Needed: the pin that joins a robot's shoulder crank to the link that lifts its upper arm. It is fixed in the crank, and the link turns on it.

Measured from the crank's face toward the link:
- crank boss 101 mm thick behind the face, bored 50 mm right through, open at the back;
- a loose 13 mm spacer ring, then a pair of 32010 bearings with 50 mm bore, up to 63 mm;
- a tab washer, 1.25 mm thick with a 6 mm inner tab, and an M50 × 1.5 locknut 11 mm wide;
- the link's closed cap, which leaves 79 mm.

The drive peaks at 7,840 N m on a 520 mm crank. At the end of travel crank and link stand at 155°, so the pin sees up to 36 kN at the bearings' middle. The force reverses in every cycle, and the pin must not creep in the crank. Yearly need: 200.

A reversing 36 kN on an overhung pin calls for a tight seat and tough steel. I turn the pin from 42CrMo4.

The bearings' middle is 38 mm from the crank's face. At 50 mm diameter the bending there is 36,000 × 38 / 12,270 = 111 MPa, which leaves good reserve, so the bearing bore can set the pin's size all along.

In the crank the pin is 0.07 mm over 50 and is pressed in on the bench, so it cannot work loose. A 76 × 10 mm head stops it at the boss's back and takes the locknut's pull. Toward the link it drops to 49.98 mm, and the bearing cones slide on by hand.

The free end is threaded M50 × 1.5 and has a 6.5 mm wide, 3 mm deep keyway for the washer's tab. It ends at 77 mm, past the nut and 2 mm short of the cap.

The part in CadQuery (millimetres):

```python
"""Crank pin."""

import cadquery as cq

GRIP = 0.07  # on the crank pin, which is pressed in on the bench

GAP = 4  # between two links at a pivot
# matched 32010 pair, back to back, overhung
BORE = 50
WIDTH = 20
SPACER_L = 13
EYE = 62
APART = 10
LOCKNUT = {30: (45, 7), 50: (70, 11)}  # DIN 981 KM6 and KM10: diameter, width
TAB_WASHER = {30: (38, 49, 5), 50: (61, 74, 6)}  # DIN 5406 MB6 and MB10: ring, diameter over the tabs, width of a tab
TAB_WAY = 3

CRANK_BACK = -136
CRANK_FACE = -EYE / 2 - GAP

pair_end = SPACER_L + 2 * WIDTH + APART
# The step of an overhung pin that carries two bearings, the tab washer and the locknut.
journal_r = (BORE - 0.02) / 2
journal_end = pair_end + LOCKNUT[BORE][1] + 3

CRANK_T = CRANK_FACE - CRANK_BACK
head_r = 76 / 2
press_r = (BORE + GRIP) / 2
lead = 1

# A profile of (radius, z) revolved about Z.
profile = [
    (0, -CRANK_T - 10),
    (head_r - lead, -CRANK_T - 10),
    (head_r, -CRANK_T - 10 + lead),
    (head_r, -CRANK_T - lead),
    (head_r - lead, -CRANK_T),
    (press_r, -CRANK_T),
    (press_r, -4),
    (journal_r, 0),
    (journal_r, journal_end - lead),
    (journal_r - lead, journal_end),
    (0, journal_end),
]
pin = cq.Workplane("XZ").polyline(profile).close().revolve(360, (0, 0, 0), (0, 1, 0))

# For the washer's inner tab; it is open at the pin's end.
wide = TAB_WASHER[BORE][2] + 0.5
start, end = pair_end - 4, journal_end + 4
journal_keyway = (
    cq.Workplane("YZ", origin=(BORE / 2, 0, (start + end) / 2))
    .slot2D(end - start, wide, 90)
    .extrude(-TAB_WAY)
)

result = pin.cut(journal_keyway)
```
